A piezo stack 36 mm long pushes a lever with its domed end. The lever also carries that end sideways, by up to 0.08 mm at the stops. This seat backs the stack's other end. The brittle ceramic must not be bent, and little stroke may be lost. Distances run from the seat's rear face along the stack's axis.
- Rear: the flat point of an M4 set screw pushes on the axis and turns as it is adjusted.
- Front: the stack's round foot, 4.4 mm across, is bonded 5 mm from the rear face and must be centred.
- Around it: a trough 6 mm wide. Its floor lies 2.95 mm from the axis for the first 3.8 mm. The sideways swing is toward and away from this floor.
- Force: 260 N at rest, up to 625 N with the platform blocked.
- Quantity: 200 a year.

If the foot were held rigidly, every sideways swing would bend the ceramic. So the seat has a hinge of its own: two notches, 1.6 mm wide with round ends, leave a web 0.5 mm thick and 5.9 mm wide. The stack tilts about this web.

The web is short, so it stays stiff lengthwise. At the worst load it carries 625 / (0.5 x 5.9) = 212 MPa, plus the bending from the tilt. The seat is milled from 420 and hardened to 48 HRC, which yields above 1000 MPa.

The base is 5.9 mm square and 2 mm long. It slides in the trough with 0.05 mm on each side, so the set screw can't twist the stack. The head is only 5.6 mm across in the direction of swing, which keeps it 0.15 mm off the floor.

A cup 4.5 mm wide and 0.5 mm deep centres the foot and holds the adhesive.

The model, in CadQuery:

```python
"""Stack seat. Its web stands parallel to the lever's hinge. The stack pivots here and on its domed end, so it follows the lever's sideways swing without being bent.
The base slides in the trough, so the set screw can't twist the stack."""

import cadquery as cq

CUP_D, CUP_DEPTH, CUP_EDGE = 4.5, 0.5, 0.15  # for the stack's round foot
SEAT_W = 5.9
SEAT_L = 5.5
SEAT_BASE, SEAT_NOTCH, SEAT_WEB, SEAT_HEAD_W = 2, 1.6, 0.5, 5.6  # a notch hinge between its base and its head, which clears the trough's floor

notches = (
    cq.Workplane("XZ", origin=(0, 0, SEAT_BASE + SEAT_NOTCH / 2))
    .rarray(SEAT_WEB + SEAT_W, 1, 2, 1)
    .slot2D(SEAT_W, SEAT_NOTCH)
    .extrude(SEAT_W, both=True)
)

seat = (
    cq.Workplane("XY")
    .box(SEAT_W, SEAT_W, SEAT_BASE, centered=(True, True, False))
    .union(cq.Workplane("XY").box(SEAT_HEAD_W, SEAT_W, SEAT_L, centered=(True, True, False)))
    .cut(notches)
)

seat = (
    seat.faces(">Z")
    .workplane(origin=(0, 0, SEAT_L))
    .hole(CUP_D, CUP_DEPTH)
    .faces(">Z")
    .edges("%CIRCLE")
    .chamfer(CUP_EDGE)
)

result = seat
```
